Inside a closed drone, a circuit board gives off 5 W and needs a cooler that also carries a blower. In mm: x from the centreline, y aft, z up; the board's top is at z = 32.3.

- Processor: 12 square at (0, 9), top at z = 33.5. Radio shield: 15 x 13 at (0, -17.5), top at z = 33.8. A thermal pad on each is squeezed to 0.5.
- Board screws: 1.7 diameter, at (±13.5, -31.5) and (±13.5, 24).
- Blower: 25 x 25 x 5, centred at (0, -16.5), blowing aft; M1.6 screws at (10.2, -6.3) and (-10.2, -26.7).
- A second board rests at z = 36.5 on M1.6 screws at (±8, 31).
- Cable sockets to leave open from above: |x| > 13 for y = -28 to 20; |x| < 9 for y < -30; |x| < 8 for y = 23 to 27.
- The cover above is at z = 44.7. Little air may pass between the board and the cooler at y = -6.5.
- Air up to 40 °C; 500,000 a year.

Fins, posts and pads in one piece at this volume mean die casting, in aluminium A380.

A 1.2 mm plate lies at z = 34.3, just a squeezed pad above the radio shield. The processor is lower, so a 0.3 mm raised pad reaches down to it. The plate's outline is cut back round every socket, and four 2 mm bosses stand it on the board.

Six fins, 23.7 mm long and 8.3 mm high, start 1.5 mm behind the blower and end 0.9 mm under the cover. They taper from 1.7 to 1 mm for draft, with gaps of 2.2 mm or more above their flared feet. Fins and channel floors make about 2,600 mm²; at 50 W/m²K, 5 W raises them some 40 K, which a test must confirm.

A rib under the plate at y = -6.5 comes within 0.3 mm of the board and holds back most of the air there. Bosses under the blower's screws deepen their threads to 2.4 mm, and two posts carry the second board.

CAD program (CadQuery, mm):

```python
"""Heat sink."""

import math
import cadquery as cq

CAST_DRAFT = 2.5
CLEAR_D = 1.9
TAP_D = 1.6  # M1.6 x 0.35
STACK_SCREWS = [(13.5, -31.5), (13.5, 24)]
SATELLITE_SCREWS = [(8, 31), (8, 63.5)]
CORE_Z = 31.3
SINK_Z = 34.3
SINK_TOP = 35.5
FIN_TOP = 43.8
SATELLITE_Z = 36.5
BAFFLE_Y = -6.5


def tan(angle):
    return math.tan(math.radians(angle))


def rect(x0, x1, y0, y1, r=0):
    return [(x0, y0, r), (x1, y0, r), (x1, y1, r), (x0, y1, r)]


def square(at, size, r=0):
    return rect(at[0] - size / 2, at[0] + size / 2, at[1] - size / 2, at[1] + size / 2, r)


def both(half):
    """Points with their mirror images across x = 0."""
    return [*half, *((-p[0], *p[1:]) for p in reversed(half) if p[0])]


def outline(points, depth=0, inset=0):
    """A wire: the polygon through (x, y, corner radius), drawn in by inset."""
    spots = [cq.Vector(p[0], p[1], depth) for p in points]
    after = spots[1:] + spots[:1]
    hand = math.copysign(1, sum(a.cross(b).z for a, b in zip(spots, after)))
    ways = [(b - a).normalized() for a, b in zip(spots, after)]
    corners = []
    for point, spot, come, go in zip(points, spots, ways[-1:] + ways, ways):
        spot = spot + cq.Vector(0, 0, hand).cross(come + go) * (inset / (1 + come.dot(go)))
        turn = math.atan2(come.cross(go).z, come.dot(go))
        if len(point) > 2 and point[2]:
            r = max(point[2] - inset * math.copysign(1, turn * hand), 0.2)
            reach = r * math.tan(abs(turn) / 2)
            middle = spot + (go - come).normalized() * (r * (1 / math.cos(turn / 2) - 1))
            corners.append([spot - come * reach, middle, spot + go * reach])
        else:
            corners.append([spot])
    edges = []
    for corner, following in zip(corners, corners[1:] + corners[:1]):
        if len(corner) > 1:
            edges.append(cq.Edge.makeThreePointArc(*corner))
        edges.append(cq.Edge.makeLine(corner[-1], following[0]))
    return cq.Wire.assembleEdges(edges)


def loft(wires):
    return cq.Workplane(obj=cq.Solid.makeLoft(wires, True))


def block(points, start, end, draft):
    """Feature: the polygon extruded from start to end, narrowing by the draft."""
    return loft([outline(points, start), outline(points, end, abs(end - start) * tan(draft))])


def bosses(spots, d, start, end, draft):
    """Feature: round bosses of diameter d at start, narrowing toward end by the draft."""
    length = abs(end - start)
    way = cq.Vector(0, 0, math.copysign(1, end - start))
    boss = cq.Solid.makeCone(d / 2, d / 2 - length * tan(draft), length, cq.Vector(0, 0, 0), way)
    return cq.Workplane(origin=(0, 0, start)).pushPoints(spots).eachpoint(lambda loc: boss.moved(loc))


def holes(spots, d, start, end):
    """Feature: round holes of diameter d from start to end."""
    return cq.Workplane(origin=(0, 0, start)).pushPoints(spots).circle(d / 2).extrude(end - start)


THICK = 1
CORE_END = 28
BLOWER_AT = (0, -16.5)
BLOWER_SCREWS = [(BLOWER_AT[0] + k * 10.2, BLOWER_AT[1] + k * 10.2) for k in (1, -1)]
PROCESSOR_AT, PROCESSOR, PROCESSOR_H, GAP_PAD = (0, 9), 12, 1.2, 0.5
FIN_XS = [3.9 * (k - 2.5) for k in range(6)]
SINK_BOSS_Z, SINK_HALF, SINK_END = SINK_Z - 1.2, 12.4, 22.2
SINK_PLAN = both([(9, -29.2, 1), (11, -31.2), (11, -34.3, 1.5), (16.3, -34.3, 2), (16.3, -28.8, 1.5), (SINK_HALF, -28.8, 0.8), (SINK_HALF, 20.6, 0.8), (16.3, 20.6, 1.5), (16.3, CORE_END - 1, 2),
                  (10.6, CORE_END + 0.6), (10.6, 33.6, 2), (5.4, 33.6, 2), (5.4, CORE_END + 0.6), (8.4, CORE_END - 1), (8.4, SINK_END, 1)])

sink = block(SINK_PLAN, SINK_Z, SINK_TOP, CAST_DRAFT)
sink = sink.union(block(rect(0.2 - SINK_HALF, BLOWER_SCREWS[0][0] - 1.6, BAFFLE_Y - 0.7, BAFFLE_Y + 0.7), SINK_Z, CORE_Z + THICK + 0.3, 4))
for x in FIN_XS:
    fin = rect(x - 0.85, x + 0.85, -2.5, SINK_END - 1, 0.6)
    sink = sink.union(loft([outline(fin, SINK_TOP, -0.4), outline(fin, SINK_TOP + 0.5), outline(fin, FIN_TOP, (FIN_TOP - SINK_TOP) * tan(CAST_DRAFT))]))

result = (
    sink
    .union(bosses(both(STACK_SCREWS), 4.4, SINK_Z, CORE_Z + THICK, 4))
    .union(bosses(BLOWER_SCREWS + both(SATELLITE_SCREWS[:1]), 4, SINK_Z, SINK_BOSS_Z, 4))
    .union(bosses(both(SATELLITE_SCREWS[:1]), 4, SINK_TOP, SATELLITE_Z, 4))
    .union(block(square(PROCESSOR_AT, PROCESSOR, 1), SINK_Z, CORE_Z + THICK + PROCESSOR_H + GAP_PAD, 10))
    .cut(holes(both(STACK_SCREWS), CLEAR_D, CORE_Z, SINK_TOP))
    .cut(holes(BLOWER_SCREWS + both(SATELLITE_SCREWS[:1]), TAP_D, SINK_BOSS_Z, SATELLITE_Z))
)
```
